The slim arm of a take-out robot slides 1,219 mm into a press. Lengths are from its tail, heights from its centreline, in mm.

- Two guide rails underneath, 20 wide, 60 apart, from 0 to 1,690: M5 screws every 60. They also take side loads.
- Rack, 24 x 24 x 1,332, on the left side, middle at 865: M6 screws 44 below the centreline.
- Stop dog on the right at 280, 48 below: three M8.
- Energy chain, 56 wide, comes in from above onto the tail: two M5 at 53. Its cable and hose run inside to 2,150.
- The wrist's flange closes the front end, at 2,440.
- Switch flags on the left, the heads of five M8 screws: at 388.5, 37 above the centreline; at 639.5, 1,371.5 and 1,600, 15 above; at 1,622.5, 7 below.
- On the right, ahead of the housing: vacuum filter, one M6 at 1,880, 40 above; valve terminal, two M5 at 1,950 and 2,110, 15 below; IO box, two M4 at 2,255 and 2,315, 28 above.
- Clear width in the housing 160; nothing higher than 73.
- 35 kg hangs 2,680 ahead of the front guide blocks, and the wrist's own 15 kg 2,340 ahead; the rear blocks are 310 behind the front ones. The arm itself may sag 3.5 mm.
- 12 a year.

Sag rules here, not strength. A 100 x 140 tube with 10 mm walls in 6061-T6 sags 343 x 2,680³ / (3 x 69,000 x 11.35 million) = 2.8 mm. A 6 mm wall would give 4.3. The width leaves room for the rack and the dog inside the housing.

Those sums take the 35 kg alone, on a bare tube held fast at the front blocks. The steel rails, screwed on every 60 mm, bend with the tube and raise its 11.35 million to 19 million over the first 1,300 mm of the overhang. The 35 kg then gives 343 / 69,000 x ((2,680³ - 1,380³) / (3 x 19 million) + 1,380³ / (3 x 11.35 million)) = 1.8 mm. The wrist adds 0.6, the arm's own weight 0.4 and the bending between front and rear blocks 0.5. That makes 3.3 mm, within the 3.5 but with little to spare.

A 3 mm steel tube would weigh and bend about the same, but has no depth for threads. In the 10 mm wall every rail, rack and dog screws straight in, with no welded pads.

The tube is sawn to 2,440 mm. The upper half of the last 200 mm at the tail is cut away, so the chain can land on the floor of the tube and its lines run on inside. They leave through a 28 mm hole in the top.

The rails lie in grooves 2 mm deep and 20.15 wide, whose walls take the side load off the M5 screws. These are milled after the flange is welded on, so that they come out straight.

The model, in CadQuery:

```python
"""Inner arm, along X from its tail at X = -1160. Its right side, called near, is -Y."""

import math
import cadquery as cq

STROKES = ((3960, 1705), (1803, 341.5), (1676, 727), (1219, 15))
TRIP = 1
BRAKING = (400, 250, 150, 250)  # so far before each end a flag passes the home switch, and an axis that isn't slowing there is stopped
HEAD = {3: 5.5, 4: 7, 5: 8.5, 6: 10, 8: 13, 10: 16, 12: 18}
GUIDES = {35: (34, 29, 8, 12, 80, 100, 112, 48, 10, (62, 82)),
          30: (28, 26, 8, 12, 80, 60, 97, 45, 8, (40, 40)),
          25: (23, 22, 6, 9, 60, 48, 84, 40, 6, (35, 35)),
          20: (20, 17.5, 5, 8.5, 60, 44, 77, 30, 5, (36, 32))}
SEAT_CUT = 2
SEAT_PLAY = 0.15
GROOVE_CUTTER = 16
MILL_L = 2440  # a rack this long or longer comes in two halves
MODULE = 2
RACK_HOLE = 14
RACK_HOLE_TEETH = 20
Z_RACK = 212
PINIONS = {"traverse": (2, 43, 25, 8, 44, 6, 30, 55, 6, 20), "slide": (2, 32, 25, 8, 44, 6, 30, 55, 6, 20),
           "reach": (2, 32, 20, 6, 38, 5, 22, 46, 5, 17), "swivel": (6, 26, 55, 16, 90, 7, 38, 76, 8, 31)}
SWITCH_PITCH = 22
CHAINS = {"wide": (85, 170, 70, 8, 6, 28), "flat": (67, 170, 40, 6, 6, 28), "slim": (67, 56, 40, 6, 5, 24)}
ARM_CHAIN_TAIL = -1140
ARM_W, ARM_H, ARM_WALL, ARM_TAIL, ARM_TIP, ARM_STEP = 100, 140, 10, -1160, 1280, 200
Z_GAUGE = 60
Z_RAIL_L = 1690
Z_RACK_MID = -295
Z_DRIVE = (300, -90)
Z_SWITCH_Y, Z_SWITCH_Z, ARM_PORT_Y, ARM_PORT_D = 440, 15, 990, 28
DOG_Y = -880
DOG_Z = -48
DOG_SCREWS = [(-18, 0), (0, 0), (18, 0)]
VALVES_AT, VALVE_HOLES, VACUUM_FILTER_AT = (870, 15), [(-80, -30), (80, -30)], (720, 40)
IO_BOX_AT = (1125, 28)
IO_SCREWS = [(-30, 0), (30, 0)]
BOTH = (-1, 1)
TOOTH = math.pi * MODULE
PINION_R = MODULE * PINIONS["slide"][1] / 2
Z_SEAT = SEAT_CUT - ARM_H / 2
LANES = (-SWITCH_PITCH, 0, SWITCH_PITCH)  # overtravel, home and slowing, overtravel
(length, behind), braking, flag = STROKES[3], BRAKING[3], HEAD[8]
Z_TRIPS = [(0, -behind - TRIP - flag / 2), (1, braking - behind - flag / 2), (1, 0),
           (1, length - behind - braking + flag / 2), (2, length - behind + TRIP + flag / 2)]
Z_FLAGS = [(Z_SWITCH_Y - travel, Z_SWITCH_Z + LANES[k]) for k, travel in Z_TRIPS]


def row(length, pitch, middles=(0,)):
    count = int((length - 30) // pitch) + 1
    return [middle + (k - (count - 1) / 2) * pitch for middle in middles for k in range(count)]


def rail_holes(size, length):
    return row(length, GUIDES[size][4])


def rack_holes(teeth):
    length, pitch = teeth * TOOTH, RACK_HOLE_TEETH * TOOTH
    return row(length, pitch) if length < MILL_L else row(length / 2, pitch, (-length / 4, length / 4))


def holes(plane, d, depth, spots, at=(0, 0)):
    """Drills from the middle of the arm outwards, along the plane's normal or, with a negative depth, against it."""
    return cq.Workplane(plane).center(*at).pushPoints(spots).circle(d / 2).extrude(depth)


pitch, _, _, _, screw, spacing = CHAINS["slim"]

tube = (
    cq.Workplane("YZ", origin=(ARM_TAIL, 0, 0))
    .rect(ARM_W, ARM_H)
    .rect(ARM_W - 2 * ARM_WALL, ARM_H - 2 * ARM_WALL)
    .extrude(ARM_TIP - ARM_TAIL)
)
step = (
    cq.Workplane("XZ")
    .center(ARM_TAIL, ARM_H / 2)
    .rect(2 * ARM_STEP, ARM_H)
    .extrude(ARM_W, both=True)
    .edges("|Y")
    .fillet(10)
)
# the rails' grooves
grooves = (
    cq.Workplane("XY", origin=(0, 0, -ARM_H))
    .pushPoints([(ARM_TAIL, side * Z_GAUGE / 2) for side in BOTH])
    .rect(2 * (Z_RAIL_L + 1) + GROOVE_CUTTER, GUIDES[20][0] + SEAT_PLAY)
    .extrude(Z_SEAT + ARM_H)
    .edges("|Z")
    .fillet(GROOVE_CUTTER / 2)
)

result = (
    tube.cut(step)
    .cut(grooves)
    .cut(holes("XY", 5, -ARM_H, [(ARM_TAIL + Z_RAIL_L / 2 + x, side * Z_GAUGE / 2) for side in BOTH for x in rail_holes(20, Z_RAIL_L)]))
    .cut(holes("XY", screw, -ARM_H, [(ARM_CHAIN_TAIL + pitch / 2, side * spacing / 2) for side in BOTH]))
    .cut(holes("XZ", 6, -ARM_W, [(Z_RACK_MID + x, Z_DRIVE[1] + PINION_R + RACK_HOLE) for x in rack_holes(Z_RACK)]))
    .cut(holes("XZ", 8, -ARM_W, Z_FLAGS))
    .cut(holes("XZ", 8, ARM_W, DOG_SCREWS, (DOG_Y, DOG_Z)))
    .cut(holes("XZ", 6, ARM_W, [VACUUM_FILTER_AT]))
    .cut(holes("XZ", 5, ARM_W, VALVE_HOLES, VALVES_AT))
    .cut(holes("XZ", 4, ARM_W, IO_SCREWS, IO_BOX_AT))
    .cut(holes("XY", ARM_PORT_D, ARM_H, [(ARM_PORT_Y, 0)]))  # the cable's and the hose's way out
)
```
